- Roof of a quadcopter body, and the shelf for its battery.
- Datum: frame centre, x across, y toward the tail.
- Eight posts below, tapped M3: (±13.5, −80.5), (±14.5, −32), (±14.5, 29.5), (±10.5, 89).
- The battery lies on a 1.5 mm rubber pad on top; no fixing may reach it.
- Load 30 N at the centre at full throttle. A strap up to 20 mm wide goes round the plate there and must not creep past the central posts.
- An FPV camera tilts upward below the nose, pivoting at y = −71, and wants open space above it.
- The battery lead is tied down near the tail.
- Propellers pass 22 mm from the centre line at y = ±77.
- Light and low in cost; 500 a year.

Between the central posts the span is 61.5 mm, so 30 N in the middle gives 461 N mm. In 2 mm sheet with 20.8 mm of width left beside the central opening, that is 33 MPa. The sheet is 3K T700 carbon-epoxy with plies at 0/90/+45/−45, good for at least 450 MPa in bending, some thirteen times that, so 2 mm it is.

The plate is about 181 mm long and 36 mm wide at most, inside the propellers. Over the middle 40 mm it narrows by 1.6 mm a side, and the strap lies in that waist. A V-shaped notch opens the nose above the camera.

All eight holes are countersunk to 6 mm, which leaves 0.6 mm of straight hole below. The screw heads stand 0.2 mm proud, well under the pad's surface.

A 12 mm hexagon and long slots lighten the sheet. Two short slots 1.5 mm wide at the tail take the tie for the battery lead. Everything is cut from above, so one set-up does it.

The model, in build123d:

```python
"""Top plate."""

from build123d import *

TOP_T = 2
NOSE_POST, FRONT_POST, REAR_POST, TAIL_POST = (13.5, -80.5), (14.5, -32), (14.5, 29.5), (10.5, 89)
M3_HOLE = 3.2
CORNER_R = 0.9  # least inside radius of the plates, but for the ends of the tie slots
PLATE_BEVEL = 0.4
TOP_NOSE = [(0, -67.5, 2), (10.5, -88.5, 3), (17.6, -82, 6), (17.6, -75.5, 3), (16.2, -73, 3), (16.2, -56.5, 3), (18, -53.5, 3)]
TOP_FLANK = [(18, -22.5, 3), (16.4, -20, 3), (16.4, 20, 3), (18, 23, 3), (18, 34, 3), (16.4, 36.5, 3), (16.4, 54.5, 3), (14.8, 57.5, 3)]  # the waists take 20 mm straps
TOP_TAIL = [
    (14.8, 78, 3), (16.2, 81, 3), (16.2, 86, 3), (11.3, 95, 1.5), (6.5, 92, 3),
    (2, 83.5, 3), (2, 77.5, CORNER_R), (7.6, 83.4, CORNER_R), (8.8, 80.8, CORNER_R), (0, 71, 1.5),
]
TIE_SLOT, TIE_SLOT_W = ((4, 82.8), (5.3, 84.8)), 1.5
VENT = [(4.2, -44.5, CORNER_R), (4.2, -51, 1.5), (12.2, -62.5, CORNER_R), (12.2, -56, 1.5)]
VENT_PITCH, VENT_COUNT = 10, 2
FRONT_SLOT = [(2.5, -10, CORNER_R), (2.5, -32, 1.5), (9.2, -42, CORNER_R), (9.2, -21, 1.5)]
REAR_SLOT = [(2.4, 14.5, CORNER_R), (8.8, 23, 1.5), (8.8, 71, CORNER_R), (2.4, 61.5, 1.5)]
HEX_AF, HEX_R = 12, 2
SINK_D = 6


def flip_x(corners):
    return [(-x, y, r) for x, y, r in reversed(corners)]


def both_sides(half):
    """The whole outline of a half that is symmetric about the Y axis."""
    return half + flip_x([c for c in half if c[0]])


def rounded(corners):
    """A polygon with each corner rounded to its own radius."""
    with BuildSketch() as shape:
        Polygon(*[c[:2] for c in corners], align=None)
        for x, y, radius in corners:
            if radius:
                fillet(shape.vertices().sort_by_distance((x, y, 0))[0], radius)
    return shape.sketch


POSTS = [(side * x, y) for x, y in (NOSE_POST, FRONT_POST, REAR_POST, TAIL_POST) for side in (1, -1)]


def top_outline():
    return rounded(both_sides(TOP_NOSE + TOP_FLANK + TOP_TAIL))


def shared_openings():
    """The rear slots and the hexagon, which go through top plate and pad alike."""
    with BuildSketch() as openings:
        RegularPolygon(HEX_AF / 2, 6, major_radius=False, rotation=30)
        fillet(openings.vertices(), HEX_R)
        add([rounded(REAR_SLOT), rounded(flip_x(REAR_SLOT))])
    return openings.sketch


def top_openings():
    with BuildSketch() as openings:
        with Locations([(0, -k * VENT_PITCH) for k in range(VENT_COUNT)]):
            add(rounded(VENT))
        add(rounded(FRONT_SLOT))
        mirror(about=Plane.YZ)
        add(shared_openings())
    return openings.sketch


with BuildPart() as plate:
    extrude(top_outline(), TOP_T, dir=(0, 0, 1))
    chamfer(plate.faces().sort_by(Axis.Z)[-1].outer_wire().edges(), PLATE_BEVEL)
    with BuildSketch():
        add(top_openings())
        for side in (1, -1):
            SlotArc(Edge.make_line(*[(side * x, y) for x, y in TIE_SLOT]), TIE_SLOT_W)
    extrude(amount=TOP_T, mode=Mode.SUBTRACT)
    with Locations([(x, y, TOP_T) for x, y in POSTS]):
        CounterSinkHole(M3_HOLE / 2, SINK_D / 2, counter_sink_angle=90)

result = plate.part
```
